The bare wire handle of our grill basket needs something kinder to the hand. 100,000 a year; the works has no dip-coating line.

The handle is a flat hairpin of chromed 3.5 mm wire. With x measured from the disc's centre and negative toward the hand, its legs are 30 mm apart at x = -263 and 32 mm apart at the loop, whose centre line ends at x = -427.6. One leg has three shallow finger waves and, at x = -301, a V-shaped guard. The disc's edge is at x = -135, and the hand must stay at least 110 mm outside it.

A clamping ring with an opening of 39 × 12.3 mm slides along the handle. It has to pass onto the covered part as far as x = -279, at first with a second 3.5 mm wire inside it beneath each leg. The guard must still stop it. The cook lifts about 8 N. Fat, water and radiant heat reach the grip.

The ring decides the thickness. A skin of 0.75 mm makes each leg 5 mm thick. With the 3.5 mm wire beneath, that is 8.5 mm of metal and skin in a 12.3 mm opening. Across the legs it measures 35 mm at the start, against 39 mm.

The skin follows the wire along one leg, round the end and back along the other, and leaves the loop open, so the waves and the guard can still be felt. The bends keep it from sliding off.

It starts at x = -263.5, which is 128 mm outside the disc. Both ends lie at the same level, and each has a 0.5 mm chamfer so that the ring rides up instead of catching.

The material is TPE, moulded over the plated wire. The tool parts in the wire's plane, with gates at the loop, the straight leg and the guard, because so thin a skin won't fill from one point. Retracting pins centre the wire. The heat at the start of the grip is still to be tested.

CAD program (FreeCAD, mm):

```python
"""Grip."""

import math
import FreeCAD as App
import Part
from FreeCAD import Vector

LENGTH = 565
DISC_D = 270  # over the ends of the wires
HANDLE_WIRE = 3.5
LEG_Y = 14
NECK_X = -150  # the legs are parallel as far as here
BEND_R = 16
LOOP_ANGLE = 174
WAVES = 3
WAVE_PITCH = 26
WAVE_DEPTH = 2
FIRST_WAVE_RUN = 22
GUARD_X, GUARD_Y = -301, -25  # the V-shaped guard is wider than the lock ring and stops it
GUARD_FOOT_X, GUARD_FOOT_Y = -278, -15.2
GRIP_D = 5
GRIP_END_X = -263.5
GRIP_CHAMFER = 0.5  # the lock ring rides up it
LOOP_X = DISC_D / 2 - LENGTH + GRIP_D / 2 + BEND_R

neck = Vector(NECK_X, LEG_Y, 0)
loop_start = Vector(LOOP_X, BEND_R, 0)
leg_dir = (loop_start - neck).normalize()


def rounded_run(points, radius):
    edges = []
    start = points[0]
    for before, corner, after in zip(points, points[1:], points[2:]):
        back = (before - corner).normalize()
        ahead = (after - corner).normalize()
        half_angle = back.getAngle(ahead) / 2
        setback = radius / math.tan(half_angle)
        arc_start = corner + back * setback
        arc_end = corner + ahead * setback
        arc_middle = corner + (back + ahead).normalize() * (radius / math.sin(half_angle) - radius)
        edges.append(Part.LineSegment(start, arc_start).toShape())
        edges.append(Part.Arc(arc_start, arc_middle, arc_end).toShape())
        start = arc_end
    edges.append(Part.LineSegment(start, points[-1]).toShape())
    return edges


def long_handle_path():
    start_angle = math.atan2(leg_dir.y, leg_dir.x)
    end_angle = start_angle + math.radians(LOOP_ANGLE)

    def loop_point(angle):
        return loop_start + Vector(
            BEND_R * (math.sin(angle) - math.sin(start_angle)),
            BEND_R * (math.cos(start_angle) - math.cos(angle)),
            0,
        )

    loop_end = loop_point(end_angle)
    leg = Part.LineSegment(neck, loop_start).toShape()
    loop = Part.Arc(loop_start, loop_point((start_angle + end_angle) / 2), loop_end).toShape()

    first = loop_end + Vector(math.cos(end_angle), math.sin(end_angle), 0) * FIRST_WAVE_RUN
    waves = [first + Vector(k * WAVE_PITCH / 2, k % 2 * WAVE_DEPTH, 0) for k in range(2 * WAVES)]
    guard = [Vector(GUARD_X, GUARD_Y, 0), Vector(GUARD_FOOT_X, GUARD_FOOT_Y, 0)]
    run = rounded_run([loop_end, *waves, *guard, Vector(NECK_X, -LEG_Y, 0)], BEND_R)
    return Part.Wire([leg, loop, *run])


def sweep_circle(path, diameter):
    profile = Part.Wire([Part.makeCircle(diameter / 2, neck, leg_dir)])
    return path.makePipeShell([profile], True, False, 1)


path = long_handle_path()
beyond_grip = Part.makeBox(
    NECK_X - GRIP_END_X + GRIP_D,
    4 * LEG_Y,
    4 * LEG_Y,
    Vector(GRIP_END_X, -2 * LEG_Y, -2 * LEG_Y),
)
grip = sweep_circle(path, GRIP_D).cut(sweep_circle(path, HANDLE_WIRE)).cut(beyond_grip)

# the outer edges of the two ends
end_edges = [
    e
    for e in grip.Edges
    if abs(e.CenterOfMass.x - GRIP_END_X) < 1e-3
    and e.Length > math.pi * (GRIP_D + HANDLE_WIRE) / 2
]
grip = grip.makeChamfer(GRIP_CHAMFER, end_edges)

result = grip
Part.show(result)
```
